This is the fixed half of a locking hinge in a folding golf trolley's frame; it holds 42 N m outdoors, lets the frame fold by 206°, and 5,000 are needed a year. Measured from the hinge axis and inboard from the joint face, it takes a 22 mm frame tube square to the axis (centre line 18.5 mm inboard, end 26 mm from the axis, 5.1 mm cross holes parallel to the axis at 38 and 57 mm) and a coaxial 25 mm cross tube that ends 22 mm inboard, with a 3.3 mm hole 30 mm inboard, opposite the frame tube. The swinging half brings 28 radial teeth with 20° flanks between radii 14 and 17.3 mm, a stop lug 64° wide between radii 8.3 and 13.6 mm that reaches 8.8 mm inboard, an M8 bolt that ends 31 mm inboard, and a 13.4 mm spring, 17.2 mm long when shut. With the frame open, the lug's middle stands 77° from the frame tube, either way round, as the part serves left and right. Outside its teeth the swinging half starts 3.9 mm outboard of the joint face.

Two tubes, a toothed face, a stop and a nut seat in one piece call for a moulding, here in glass-filled nylon for stiffness. At a mean radius of 15.7 mm, 42 N m is 2.7 kN, or 96 N on each of the 28 teeth.

The barrel is 38 mm across. Behind the teeth lie the stop for the lug and a 15 mm pocket for the spring. A 4 mm floor separates the spring from a hexagonal pocket that grips the M8 nut. The back is cored out to keep the walls even, and eight ribs, 2.8 mm thick, hold the cross tube and end its way in.

The frame tube's socket is moulded undersize and bored to 21.9 mm, so the tube is a press fit along its whole length; with moulding draft it would grip only near the floor. Cross holes with head seats take two fasteners through the tube, and one more hole takes the cross tube's screw.

CAD program (CadQuery, mm):

```python
"""Knee body. The inner, fixed half of the hinge: it takes the frame tube, the cross tube and the M8 bolt's nut.

z is the hinge axis, 0 at the joint face, and points outboard, so what lies inboard is negative; the frame tube leaves along +x.
"""

import math
import cadquery as cq

X, Y, Z = cq.Vector(1, 0, 0), cq.Vector(0, 1, 0), cq.Vector(0, 0, 1)
SIDES = (-1, 1)  # left, right
TEETH = 28  # round each folding hinge
CLEAR_D = 4.6
SEAT_D = 8.6
BOLT_HOLE = 8.4
M8_FLATS = 13
TIGHT_IN_PLASTIC = 0.2
TUBE_TIGHT = 0.1  # of a tube in its bored nylon socket; its end is masked when it is coated
TUBE_D = 22
BASE_X = 54.5
HINGE_D = 38
KNEE_L = 37
KNEE_X = 73
SOCKET_END, SOCKET_D, SOCKET_ROOT, SOCKET_FLARE, SOCKET_SCREWS, SOCKET_SEAT = 68, 29, 30.5, (33, 42), (38, 57), 13.5  # flare: width at the barrel's axis, length; slim, for an even wall
SOCKET_FLOOR = 26
BORE_STOCK = 0.5
SEAT_LEAD = 0.5
SLEEVE_D = 5
CROSS_D, CROSS_DEPTH = 25, 15
RECESS = 16
FLOOR_T = 4
SPRING_POCKET = 15
TOOTH_R, TOOTH_TIP, TOOTH_ROOT, TOOTH_FLANK = (14, 17.3), 0.9, 1.2, 20  # face teeth: tip and root from the face where they meet
SHROUD_H = 3.6
SHROUD_GAP = 0.3
STOP_R, STOP_L, STOP_HALF, FOLD = (8.3, 13.6), 10, 32, 16 * 360 / TEETH  # the end stop's lug: radii, length, half angle
DRAFT = 0.6


def sin(degrees):
    return math.sin(math.radians(degrees))


def cos(degrees):
    return math.cos(math.radians(degrees))


def tan(degrees):
    return math.tan(math.radians(degrees))


def polar(r, degrees):
    return (r * cos(degrees), r * sin(degrees))


def peg(at, along, d, length, end_d=None):
    """A round boss, or a hole; with end_d it is drafted."""
    at, along = cq.Vector(at), cq.Vector(along)
    if end_d:
        return cq.Workplane(obj=cq.Solid.makeCone(d / 2, end_d / 2, length, at, along))
    return cq.Workplane(obj=cq.Solid.makeCylinder(d / 2, length, at, along))


def around(shape, count, start=0):
    return cq.Workplane("XY").newObject(
        [shape.rotate((0, 0, 0), (0, 0, 1), start + k * 360 / count).val() for k in range(count)]
    )


KNEE_SOCKET = BASE_X - KNEE_X
CROSS_SCREW = 7 - KNEE_L
HINGE_FLOOR = -RECESS - FLOOR_T
LUG_ROOM = TOOTH_ROOT - STOP_L - 0.4
HINGE_WEB = LUG_ROOM - 3
CROSS_SEAT = cq.Vector(0.6 - HINGE_D / 2, 0, CROSS_SCREW)


def socketed(z0, z1, z):
    """The barrel of a hinge half, with the socket for its tube, which flares into it."""
    wide, length = SOCKET_FLARE
    half = (
        cq.Workplane("YZ", origin=(0, 0, z))
        .ellipse(wide / 2, SOCKET_ROOT / 2)
        .workplane(offset=length)
        .ellipse((SOCKET_D + 0.6) / 2, (SOCKET_D + 0.6) / 2)
        .workplane(offset=SOCKET_END - length)
        .ellipse(SOCKET_D / 2, SOCKET_D / 2)
        .loft(ruled=True)
        .union(peg(Z * z0, Z, HINGE_D, z1 - z0))
    )

    # A tube's socket along x, as moulded; its floor follows the barrel.
    bore = peg((0, 0, z), X, TUBE_D - 1.5, SOCKET_END, TUBE_D - 0.6).cut(
        peg(Z * (z - TUBE_D), Z, HINGE_D - 0.2, 2 * TUBE_D)
    )
    half = half.cut(bore)

    # The socket is bored, so that its tube is a press fit from end to end and butts on a step.
    mouth = (SOCKET_END, 0, z)
    deep = SOCKET_END - SOCKET_FLOOR
    half = (
        half.cut(peg(mouth, -X, TUBE_D + 2 * SEAT_LEAD, 2 * SEAT_LEAD, TUBE_D - 2 * SEAT_LEAD))
        .cut(peg(mouth, -X, TUBE_D - TUBE_TIGHT, deep))
        .cut(peg(mouth, -X, TUBE_D - BORE_STOCK, deep + BORE_STOCK))
    )

    for r in SOCKET_SCREWS:
        half = half.cut(peg((r, 0, z - SOCKET_SEAT), Z, SLEEVE_D + 0.2, 2 * SOCKET_SEAT))
        for s in SIDES:
            half = half.cut(peg((r, 0, z + s * SOCKET_SEAT), Z * s, SEAT_D, 5, SEAT_D + 0.4))
    return half


def tooth_section(r):
    corners = [(r * tan(90 / TEETH) - z * tan(TOOTH_FLANK), z) for z in (-TOOTH_ROOT, TOOTH_TIP)]
    return corners + [(-y, z) for y, z in corners[::-1]]


def face_teeth(outside):
    """Radial teeth; the two halves seat on their flanks alone, without play."""
    r0, r1 = TOOTH_R[0] - 1, TOOTH_R[1] + 1
    ring = cq.Workplane("XY", origin=(0, 0, -2)).circle(outside).circle(TOOTH_R[0]).extrude(4)
    tooth = (
        cq.Workplane("YZ", origin=(r0, 0, 0))
        .polyline(tooth_section(r0))
        .close()
        .workplane(offset=r1 - r0)
        .polyline(tooth_section(r1))
        .close()
        .loft(ruled=True)
        .intersect(ring)
    )
    return around(tooth, TEETH)


def sector(radii, half, draft):
    """A sector about +x, from the teeth's root down to the lug's floor; it widens downwards by its draft."""
    depth = -TOOTH_ROOT - LUG_ROOM
    block = cq.Workplane("XY", origin=(0, 0, -TOOTH_ROOT))
    for down, grow in ((0, 0), (depth, depth * tan(draft))):
        r0, r1 = radii[0] - grow, radii[1] + grow
        a0, a1 = (half + math.degrees(math.asin(grow / r)) for r in (r0, r1))
        block = (
            block.workplane(offset=-down)
            .moveTo(*polar(r0, -a0))
            .lineTo(*polar(r1, -a1))
            .threePointArc((r1, 0), polar(r1, a1))
            .lineTo(*polar(r0, a0))
            .threePointArc((r0, 0), polar(r0, -a0))
            .close()
        )
    return block.loft(ruled=True)


def toothed_end(body):
    """An inner half's face teeth inside their rim, the spring's pocket, and the stop, on which the outer half's lug ends just past the last tooth."""
    rim, half = TOOTH_R[1] + SHROUD_GAP, 180 - FOLD / 2 - STOP_HALF - 0.3
    return (
        body.cut(peg(Z * -TOOTH_ROOT, Z, 2 * rim, TOOTH_ROOT + SHROUD_H, 2 * rim + 0.2))
        .cut(peg(Z * LUG_ROOM, Z, 2 * TOOTH_R[0] - 0.2, -LUG_ROOM - TOOTH_ROOT, 2 * TOOTH_R[0]))
        .union(face_teeth(rim + 0.3))
        .union(sector((STOP_R[0], TOOTH_R[0] + 0.5), half, DRAFT))
        .cut(sector((STOP_R[0] + 2.4, TOOTH_R[0] - 0.1), half - 15, -DRAFT))
        .cut(peg(Z * -RECESS, Z, SPRING_POCKET, RECESS + LUG_ROOM, SPRING_POCKET + 0.3))
        .cut(peg(Z * -RECESS, -Z, BOLT_HOLE, FLOOR_T))
    )


def nut_pocket():
    flats, depth = M8_FLATS - TIGHT_IN_PLASTIC, 10
    return (
        cq.Workplane("XY", origin=(0, 0, HINGE_FLOOR))
        .polygon(6, flats / cos(30))
        .workplane(offset=-depth)
        .polygon(6, (flats + 2 * depth * tan(DRAFT)) / cos(30))
        .loft(ruled=True)
    )


def cored(length, hub_d, hub_l, ribs):
    """The hollow behind an inner half's web, less its hub and ribs."""
    return (
        peg(Z * -length, Z, HINGE_D - 6, length + HINGE_WEB, HINGE_D - 6.6)
        .cut(peg(Z * HINGE_WEB, -Z, max(hub_d + 0.8, SPRING_POCKET + 6.4), HINGE_WEB - HINGE_FLOOR, max(hub_d + 0.4, SPRING_POCKET + 6)))
        .cut(peg(Z * HINGE_FLOOR, -Z, hub_d + 0.4, hub_l, hub_d - 0.2))
        .cut(ribs)
    )


# eight of them hold the cross tube, and end its way in
rib_l = KNEE_L + HINGE_WEB
less = 2 * rib_l * tan(DRAFT)
rib = (
    cq.Workplane("XY", origin=(13, 0, HINGE_WEB))
    .rect(9, 2.8)
    .workplane(offset=-rib_l)
    .rect(9 - less, 2.8 - less)
    .loft(ruled=True)
    .cut(peg(Z * -KNEE_L, Z, CROSS_D + 0.45, CROSS_DEPTH, CROSS_D + 0.05))
)

body = toothed_end(socketed(-KNEE_L, SHROUD_H, KNEE_SOCKET))
body = (
    body.cut(cored(KNEE_L, 18.6, 7, around(rib, 8, 22.5)))
    .cut(nut_pocket())
    .cut(peg(CROSS_SEAT + X * 4, -X, CLEAR_D, 6))
    .cut(peg(CROSS_SEAT, -X, SEAT_D, 2))
)

result = body
```
